The leg of a drone joins a hinged socket at the top to a skid at the bottom, and carries an antenna. It leans outward by 20.5° when down.

Distances run down the leg from its hinge:

- Socket: a 25.05 mm clamp bore, from 31 to 55 mm.
- Skid fitting: a 25.1 mm bore from 418.7 to 447 mm, where it has a stop. A 3 mm sprung peg enters from the inboard side at 436.2 mm.
- Antenna: its 1.13 mm coaxial lead enters from one fore-and-aft side at 400 mm, and leaves at the top.
- A clamp collar grips the leg at 181 mm.
- Load: 222 N straight up at the skid's axis, at 461 mm.
- Low mass; grass, dust and knocks; 600 a year.

The lead has to run inside and every neighbour grips a round of 25 mm, so this is a plain tube. It is sawn from one-inch 7075 stock with a 1.1 mm wall and ground to 25 mm, which leaves 0.9 mm. It is 416 mm long and fills both bores to their stops.

Across the leg, the landing load is 222 × sin 20.5° = 78 N. At the socket's lower edge, 406 mm away, that makes 32 N m. The section modulus is 396 mm³, so the stress is 80 MPa, far below yield.

The 7 mm hole for the lead goes through one wall, on the fore-and-aft side. That is the neutral line of the landing load, so it costs little strength. The peg's hole is 3.8 mm, loose enough for the peg to snap in. It sits 25 mm from the skid's axis, where the bending is small.

The part in CadQuery (millimetres):

```python
"""Leg tube."""

import cadquery as cq

TUBE_WALL = 1.1
TUBE_STOCK = {28: 28.575, 25: 25.4, 20: 20.637}  # inch tube, ground to size
LEG_L = 461.2
LEG_D = 25
LEG_START = 31
LEG_END = 447
LEVER_PEG = 25
LEVER_PEG_D = 3
ANTENNA_AT = 400

tube = (
    cq.Workplane("XY", origin=(0, 0, -LEG_END))
    .circle(LEG_D / 2)
    .circle(TUBE_STOCK[LEG_D] / 2 - TUBE_WALL)
    .extrude(LEG_END - LEG_START)
)

antenna_hole = cq.Workplane("XZ").center(0, -ANTENNA_AT).circle(7 / 2).extrude(LEG_D)
# for the release lever's peg
peg_hole = cq.Workplane("YZ").center(0, LEVER_PEG - LEG_L).circle((LEVER_PEG_D + 0.8) / 2).extrude(-LEG_D)

result = tube.cut(antenna_hole).cut(peg_hole)
```
